At the head of a robot column a chain runs over a sprocket, and cables cross behind it; both need a cover above and at the rear. Take the head's flat top as zero height and the column's centre as zero depth. The sprocket's centre is 68 mm forward and 93 up, and the chain sweeps a 76 mm radius. Two supports end 191.5 mm up, with M5 threads 40 and 80 mm forward, 27 mm to each side of the middle. A cable fitting, 28 mm across, stands 160 mm to the rear, on a shelf that ends at 187. Two side panels, 197 mm apart inside, join this piece, and a front plate closes the head 100 mm forward. It bears no load beyond a hand's push. The robot is built 300 times a year.

Top and back can be one sheet with a single fold, which leaves no seam on the upper rear edge. I use 1.5 mm DC01, laser-cut and bent on the brake at 1.5 mm inside radius, then coated together with its side panels.

The sheet is 197 mm wide, to fit between the panels. Its top lies on the two supports, so its outside height is 193 mm, and the chain passes about 22 mm beneath it. The back stands at 187 mm, on the end of the shelf, and clears the cable fitting by 11.5 mm. Forward, the top runs to 100 mm and meets the front plate.

Four 5.5 mm holes over the supports' threads are the only fixings. All the screws go in from above, so the whole cover lifts off for work on chain or cables.

The model, in CadQuery:

```python
"""Hood. Top and back in one fold; its origin is on the column's axis, level with the head's flat top."""

import cadquery as cq

SIDES = (-1, 1)
CLEAR = {3: 3.4, 4: 4.5, 5: 5.5, 6: 6.6, 8: 9, 10: 11, 12: 13.5, 16: 17.5}  # ISO 273 medium
BEARING_W = 12
COLUMN_D = 200
COLUMN_TOP = 2755
FACE_X = COLUMN_D / 2
SPACER_L = 6
HUB_L = 2 * BEARING_W + SPACER_L
BRIDGE_T = 12
BRIDGE_TOP = COLUMN_TOP + BRIDGE_T
HOOD_TOP = 2960
HOOD_REAR = -187
HOOD_W = 200
SKIN_T = 1.5
CHEEK_T = 12
CHEEK_Y = HUB_L / 2 + SPACER_L
HOOD_H = HOOD_TOP - BRIDGE_TOP
CHEEK_MID_Y = CHEEK_Y + CHEEK_T / 2
HOOD_SCREWS_X = (40, 80)


t = SKIN_T
# the usual inside radius is one thickness
part = (
    cq.Workplane("XZ")
    .moveTo(HOOD_REAR, 0)
    .lineTo(HOOD_REAR, HOOD_H - 2 * t)
    .tangentArcPoint((2 * t, 2 * t))
    .lineTo(FACE_X, HOOD_H)
    .lineTo(FACE_X, HOOD_H - t)
    .lineTo(HOOD_REAR + 2 * t, HOOD_H - t)
    .tangentArcPoint((-t, -t))
    .lineTo(HOOD_REAR + t, 0)
    .close()
    .extrude(HOOD_W / 2 - t, both=True)
    .faces(">Z")
    .workplane(origin=(0, 0, HOOD_H))
    .pushPoints([(x, s * CHEEK_MID_Y) for x in HOOD_SCREWS_X for s in SIDES])
    .hole(CLEAR[5])
)

result = part
```
